Between the saddle of a children's unicycle and its post sits one plate, which must also let the saddle tilt 3 degrees each way before it is tightened. We make 20,000 a year; the press takes sheet up to 5 mm.

Datum: the post's axis.
- Post: 22 mm tube, entering from below.
- Saddle base: its lower face is an arc of 180 mm radius, centred above the post. It forms the floor of a channel 14 mm deep, 45 mm wide at the floor and 56 mm at the mouth.
- Four M6 bolts come down through the base, square to the arc, 9.7 degrees ahead of and behind the post and 9 mm each side of the middle.

A 600 N rider may sit 130 mm behind the post. Splashes reach the plate.

To tilt, the saddle has to slide along an arc, so the plate's top follows the base's 180 mm radius. Four slots, 25.5 x 6.6 mm, let the bolts travel, and their ends stop the tilt at 3 degrees.

The plate is 98 mm long and 46 mm wide. With the rider right back, its rear edge is pressed down with about 1,190 N, 38 mm from the post's face: 45 Nm. Flat 5 mm sheet has only 192 mm³ to resist that. Sheet of 4 mm with its sides turned down, 13 mm high overall, has about 308 mm³ and bears 147 MPa.

Beside the 22.2 mm post hole the web narrows to 24 mm, and stress may reach 220 MPa. That is too near the yield of mild steel, so I take S355.

Blanking, pressing and then piercing keeps the slots true to the curve. Rounded upper corners fit the channel. The plate is zinc plated after the post is welded in.

CAD program (FreeCAD, mm):

```python
"""Post plate. Its flanges stiffen it; the saddle tilts by sliding along its curve."""

from math import radians, sin
import FreeCAD as App
import Part
from FreeCAD import Vector

POST_D = 22
SADDLE_R = 195
CHANNEL_HIGH = 15
PLATE_T, PLATE_L, PLATE_W, PLATE_HIGH, PLATE_BOLT_S, SADDLE_TILT = 4, 98, 46, 13, 33, 3  # the tilt is in degrees each way
BOLT_Y = 9
BOLT_HOLE = 6.6
PLATE_UNDER = CHANNEL_HIGH - PLATE_T
BOLT_D = 6


def plate_form():
    """The post plate's form: a channel, open below, that follows the saddle's curve."""
    low = CHANNEL_HIGH - PLATE_HIGH
    outside, inside = PLATE_W / 2, PLATE_W / 2 - PLATE_T
    outer_r, inner_r = PLATE_T + 3.5, 3.5
    bend = CHANNEL_HIGH - outer_r  # where the flanges start to round into the top
    flat = outside - outer_r

    def line(y1, z1, y2, z2):
        return Part.LineSegment(Vector(0, y1, z1), Vector(0, y2, z2)).toShape()

    def corner(way, r):
        mid = r * sin(radians(45))
        return Part.Arc(
            Vector(0, way * (flat + r), bend),
            Vector(0, way * (flat + mid), bend + mid),
            Vector(0, way * flat, bend + r),
        ).toShape()

    profile = Part.Wire([
        line(-outside, low, -outside, bend),
        corner(-1, outer_r),
        line(-flat, CHANNEL_HIGH, flat, CHANNEL_HIGH),
        corner(1, outer_r),
        line(outside, bend, outside, low),
        line(outside, low, inside, low),
        line(inside, low, inside, bend),
        corner(1, inner_r),
        line(flat, PLATE_UNDER, -flat, PLATE_UNDER),
        corner(-1, inner_r),
        line(-inside, bend, -inside, low),
        line(-inside, low, -outside, low),
    ])
    centre, axis = Vector(0, 0, SADDLE_R), Vector(0, 1, 0)
    form = Part.Face(profile).revolve(centre, axis, 44)
    return form.rotated(centre, axis, -22)


def tilt_slots():
    """The centres and the length of the plate's slots, whose ends stop the bolts at full tilt."""
    bolt, tilt = PLATE_BOLT_S / SADDLE_R, radians(SADDLE_TILT)
    near = (SADDLE_R - CHANNEL_HIGH) * sin(bolt - tilt) - BOLT_D / 2
    far = (SADDLE_R - PLATE_UNDER) * sin(bolt + tilt) + BOLT_D / 2
    return [(way * (near + far) / 2, y) for way in (-1, 1) for y in (-BOLT_Y, BOLT_Y)], far - near


slots, length = tilt_slots()
post_hole = Part.makeCylinder(POST_D / 2 + 0.1, 2 * CHANNEL_HIGH)
bolt_slots = [
    Part.makeBox(length, BOLT_HOLE, 2 * CHANNEL_HIGH, Vector(x - length / 2, y - BOLT_HOLE / 2, 0))
    for x, y in slots
]

blank = Part.makeBox(
    PLATE_L, 2 * PLATE_W, 4 * CHANNEL_HIGH, Vector(-PLATE_L / 2, -PLATE_W, -2 * CHANNEL_HIGH)
)
result = plate_form().common(blank).cut(post_hole)
for slot in bolt_slots:
    result = result.cut(slot)

Part.show(result)
```
